In a powered leg for patients, this part links the thigh plate to the knee drive and sets thigh length. Datum: knee axis and the thigh plate's inner face.

- Thigh plate: a groove 40 mm wide and 2 mm deep. A saddle 40 mm wide and 8 mm thick clamps you into it, its face 12 mm inboard. The saddle's tongue, 11.8 × 50 mm, lies 231 to 281 mm below the hip. Hip to knee must adjust from 370 to 490 mm.
- Knee drive: hub face 2 mm inboard, 20 mm pilot, eight M5 from 22.5° and a 4 mm dowel at 0° (down) on 40 mm.
- End stop: a 12 mm sleeved pin, reaching 8 mm inboard at 46.5 mm radius, swings 52.5° each way from straight down. Stop it about 2° later, out of reach of fingers.
- Shank: its plate, 129 mm across at the knee, turns with its inner face level with the thigh plate's. Its own bar, from 12 mm inboard to 2 mm outboard, comes within 56 mm of the knee axis at the shortest setting. Clear both.

Knee peak is 90 N m. 1,000 N may hang 81 mm inboard. 120 a year.

The hanging load bends the bar sideways, and that sets its section. A flat bar with a slot is soft in that direction, so two flanges 7.5 mm high run along both sides of the saddle and double the stiffness. The weakest place is beside the eye, where the bar thins to 10 mm: 1,000 N × 73 mm gives about 80 MPa there, little for 7075. The knee's 90 N m adds some 14 MPa.

The slot is 12 mm wide and 170 mm long: the 50 mm tongue plus 120 mm of travel, so its ends stop the adjustment. A 39.92 mm rib fits the groove. The rest stays 0.3 mm off the plate, so the clamp seats on the groove's floor.

The eye is 110 mm across to hold the stop pin's groove, 13 mm wide and closed all round. The M5 heads sink below the surface with 4.5 mm of metal under them.

It is milled from plate in two set-ups and anodised.

The model, in CadQuery:

```python
"""Thigh bar. The origin is on the knee axis, level with the thigh plate's inner face; x runs down the leg and z outward."""

import math
import cadquery as cq

CLEAR = {3: 3.4, 4: 4.5, 5: 5.5, 6: 6.6, 8: 9, 10: 11}
THIGH = 400
THIGH_RANGE = (-30, 90)
GROOVE = 2
BAR_W, BAR_IN, EYE_D, EYE_STEP, BAR_SLOT = 40, -12, 110, 68, 12
TONGUE = (231, 281)
THIGH_BAR_W, BAR_FLANGE_H, BAR_FLANGE_END, BAR_PLAY = 52, 7.5, -20, 0.3  # the thigh bar's flanges run on both sides of the saddle, and on to its eye
STOP_R = 46.5
STOP_GROOVE = (13, -8.5)
STOP_SWING = {"hip": 92, "knee": 54.5}
HUB_FROM = -2
PILOT_D = 20
OUTPUT_BOLTS = (8, 40, 22.5)
OUTPUT_DOWEL = (1, 40, 0)


def level(z, x=0, y=0):
    return cq.Workplane("XY", origin=(x, y, z))


def block(xs, ys, zs):
    size = [abs(b - a) for a, b in (xs, ys, zs)]
    return level(min(zs), min(xs), min(ys)).box(*size, centered=False)


def keyhole(d, w, x0, corner, blend, z, height):
    """A disc at the origin with a bar from it to x0, blended where they meet."""
    meet = -math.sqrt((d / 2) ** 2 - (w / 2) ** 2)
    return (
        level(z).circle(d / 2).extrude(height)
        .union(level(z, x=x0 / 2).rect(-x0, w).extrude(height))
        .edges("|Z").edges("<X").fillet(corner)
        .edges("|Z")
        .edges(cq.selectors.BoxSelector((meet - 1, -w, z - 1), (meet + 1, w, z + height + 1)))
        .fillet(blend)
    )


def stop_groove(swing):
    a, r = math.radians(swing), STOP_GROOVE[0] / 2
    c, s = math.cos(a), math.sin(a)
    outer, inner = STOP_R + r, STOP_R - r
    end = (STOP_R * c - r * s, STOP_R * s + r * c)
    return (
        level(STOP_GROOVE[1])
        .moveTo(outer * c, -outer * s)
        .threePointArc((outer, 0), (outer * c, outer * s))
        .threePointArc(end, (inner * c, inner * s))
        .threePointArc((inner, 0), (inner * c, -inner * s))
        .threePointArc((end[0], -end[1]), (outer * c, -outer * s))
        .close()
        .extrude(HUB_FROM - STOP_GROOVE[1])
    )


def output_holes(body, inner, swing):
    """The face for a drive's hub: pilot, dowel, eight screws, and the groove for the stops."""
    depth = HUB_FROM - inner
    count, circle, first = OUTPUT_BOLTS
    bolts = level(inner).polarArray(circle / 2, first, 360, count)
    return (
        body.cut(stop_groove(swing))
        .cut(level(inner).circle(PILOT_D / 2).extrude(depth))
        .cut(bolts.circle(CLEAR[5] / 2).extrude(depth))
        .cut(bolts.circle(10 / 2).extrude(depth - 4.5))
        .cut(level(inner, x=OUTPUT_DOWEL[1] / 2).circle(4 / 2).extrude(depth))
    )


def bar_slot(length, travel):
    """The slot of a sliding bar: its ends meet the saddle's tongue at both ends of the travel."""
    return TONGUE[0] - length - travel[1], TONGUE[1] - length - travel[0]


ends = bar_slot(THIGH, THIGH_RANGE)
tip = ends[0] - 10

rail = (
    level(-BAR_PLAY, x=tip / 2)
    .rect(-tip, BAR_W - 0.08)
    .extrude(BAR_PLAY + GROOVE)
    .edges("|Z").fillet(7)
)
p = (
    keyhole(EYE_D, THIGH_BAR_W, tip, 7, 6, BAR_IN, -BAR_PLAY - BAR_IN)
    .union(rail)
    .cut(block((-EYE_STEP, EYE_D), (-EYE_D, EYE_D), (HUB_FROM, GROOVE)))
)
for s in (-1, 1):
    p = p.union(block((tip + 7, BAR_FLANGE_END), (s * (BAR_W / 2 + BAR_PLAY), s * THIGH_BAR_W / 2), (BAR_IN - BAR_FLANGE_H, BAR_IN)))
p = p.cut(level(BAR_IN, x=sum(ends) / 2).slot2D(ends[1] - ends[0], BAR_SLOT).extrude(GROOVE - BAR_IN))

result = output_holes(p, BAR_IN, STOP_SWING["knee"])
```
